The last gear of a walking toy turns two cranks, one at each end, and works a flipper link. Positions run along its axis from the gear's right face, plus toward the left, in mm.
- Driven by: 8-tooth pinion, module 0.5, 20°, profile shift +0.3, centre distance 10, covering −3.4 to 2.2.
- Bearings: 3.55 holes in walls at 4.7–5.9 and −11.3 to −12.5.
- Cranks: seat at 6.2 and −12.8; D-shaped holes 2.5 across, flat 0.75 from the axis, 1.8 deep. Both flats face 150° anticlockwise from the link's high point, seen from the left.
- Link: ring 2 thick, bore 7.6, at 2.3–4.3, stroke 2.6, pull up to 20 N. It slides on from the left.
- A neighbouring wheel leaves a radius of 2.1 at −3.4 to −5.4.
- 120 rpm, 4 mN m at stall.
- 60,000 a year.

Gear, eccentric and shaft could be three pieces, but then their angles would depend on assembly. One acetal moulding fixes them, and acetal runs well in plastic holes.

The 10 mm centre distance gives 32 teeth. Their shift of −0.3 balances the pinion's, and they are thinned by 0.14 mm so that the mesh never binds. The link, 2 mm from the left bearing, bends the shaft with 20 × 2 / 3.9 = 10 MPa.

The eccentric is 7.4 mm across and 1.3 off centre. It encloses the 3.4 mm shaft with 0.7 to spare on its thin side, so the link passes over the shaft's end. Its thick side is cored to a wall of 0.95 to avoid sink.

The long right-hand shaft narrows from 3.6 to 3.4 mm for draft, then runs straight for the last 1.5 mm as a journal. It stays inside the 2.1 radius. D-shaped stubs, 2.56 across, press into the cranks, which stop on the journals' ends.

The model, in CadQuery:

```python
"""Output gear."""

import math
import cadquery as cq

FINE_DRAFT = 0.6
RUN, SLIP, LEAD = 0.2, 0.1, 0.3
MODULE, SHIFT, BACKLASH, FACE_WIDTH = 0.5, 0.3, 0.14, 2.0
ADDENDUM, DEDENDUM = 1.0, 1.3  # in modules
OUTPUT_TEETH = 32
OUTPUT_Y = -3.3


def polar(centre, radius, angle):
    return centre[0] + radius * math.cos(math.radians(angle)), centre[1] + radius * math.sin(math.radians(angle))


BOX_IN = 8.0
BOX_WALL = 1.2
BOX_OUT = BOX_IN + BOX_WALL
CRANK_T = 1.8
JOURNAL_D, STUB_D, STUB_FLAT, STUB_PRESS = 3.4, 2.5, 0.5, 0.06  # the output gear's own shaft
CRANK_Y = BOX_OUT + RUN + SLIP
ECCENTRIC = 1.3
ECCENTRIC_D = 7.4
CAM_LAG = 60


def tan(angle):
    return math.tan(math.radians(angle))


def turned(profile):
    """A solid of revolution about z, through (radius, z) pairs."""
    points = [(0, profile[0][1]), *profile, (0, profile[-1][1])]
    return cq.Workplane("XZ").polyline(points).close().revolve(360, (0, 0, 0), (0, 1, 0))


def teeth(count, shift):
    """An involute outline, 20 degrees, with a tooth on +x; the wheels give the backlash."""
    pitch = MODULE * count / 2
    base, root, tip = pitch * math.cos(math.radians(20)), pitch + MODULE * (shift - DEDENDUM), pitch + MODULE * (shift + ADDENDUM)
    involute = lambda r: math.tan(math.acos(base / r)) - math.acos(base / r)
    thick = MODULE * (math.pi / 2 + 2 * shift * tan(20)) - BACKLASH * (shift < 0)
    half = lambda r: math.degrees(thick / 2 / pitch + involute(pitch) - involute(max(r, base)))
    radii = [max(base, root) + (tip - max(base, root)) * k for k in (0, 0.5, 1)]
    outline = cq.Workplane("XY")
    for k in range(count):
        turn = 360 * k / count
        rise, fall = [[polar((0, 0), r, turn + way * half(r)) for r in radii] for way in (-1, 1)]
        foot = polar((0, 0), root, turn - half(root))
        outline = outline.lineTo(*foot) if k else outline.moveTo(*foot)
        if root < base:
            outline = outline.lineTo(*rise[0])
        outline = outline.threePointArc(rise[1], rise[2]).lineTo(*fall[2]).threePointArc(fall[1], fall[0])
        if root < base:
            outline = outline.lineTo(*polar((0, 0), root, turn + half(root)))
    return outline.close()


def d_shape(stations, d):
    """A D-shaped pin with its flat toward +y, through (z, extra width) stations."""
    rings = []
    for z, more in stations:
        r = (d + more) / 2
        x, y = math.sqrt(r**2 - (r - STUB_FLAT) ** 2), r - STUB_FLAT
        ring = cq.Workplane("XY", origin=(0, 0, z)).moveTo(-x, y).threePointArc((0, -r), (x, y)).close()
        rings.append(ring.val())
    return cq.Workplane(obj=cq.Solid.makeLoft(rings, True))


def make_output_gear():
    """Wheel, eccentric and shaft in one. Each crank stops on a journal's end, and the stubs' flats set the two half a turn apart."""
    top, journal, r = BOX_IN - RUN + OUTPUT_Y, CRANK_Y - BOX_IN, JOURNAL_D / 2
    left, right = OUTPUT_Y + CRANK_Y, OUTPUT_Y - CRANK_Y

    gear = teeth(OUTPUT_TEETH, -SHIFT).extrude(FACE_WIDTH)
    eccentric = turned([(ECCENTRIC_D / 2, FACE_WIDTH), (ECCENTRIC_D / 2, top - LEAD), (ECCENTRIC_D / 2 - LEAD / 2, top)])
    gear = gear.union(eccentric.translate((ECCENTRIC, 0, 0)))

    # cores the eccentric
    floor = FACE_WIDTH / 2
    core = (
        cq.Workplane("XY", origin=(0, 0, floor))
        .moveTo(ECCENTRIC, 0)
        .circle(ECCENTRIC_D / 2 - 0.95)
        .extrude(top - floor)
        .intersect(
            cq.Workplane("XY", origin=(0.1, 0, floor)).box(ECCENTRIC_D, ECCENTRIC_D, top - floor, centered=(False, True, False))
        )
        .cut(cq.Workplane("XY", origin=(0, 0, floor)).circle(r).extrude(top - floor))
    )
    gear = gear.cut(core)

    gear = gear.union(cq.Workplane("XY").circle(r).extrude(left))
    gear = gear.union(turned([(r - (right + journal) * tan(FINE_DRAFT), 0), (r, right + journal), (r, right)]))
    for end, way in ((left, 1), (right, -1)):
        stub = d_shape([(end, 0), (end + way * (CRANK_T - SLIP - LEAD), 0), (end + way * (CRANK_T - SLIP), -LEAD)], STUB_D + STUB_PRESS)
        gear = gear.union(stub.rotate((0, 0, 0), (0, 0, 1), CAM_LAG))
    return gear


result = make_output_gear()
```
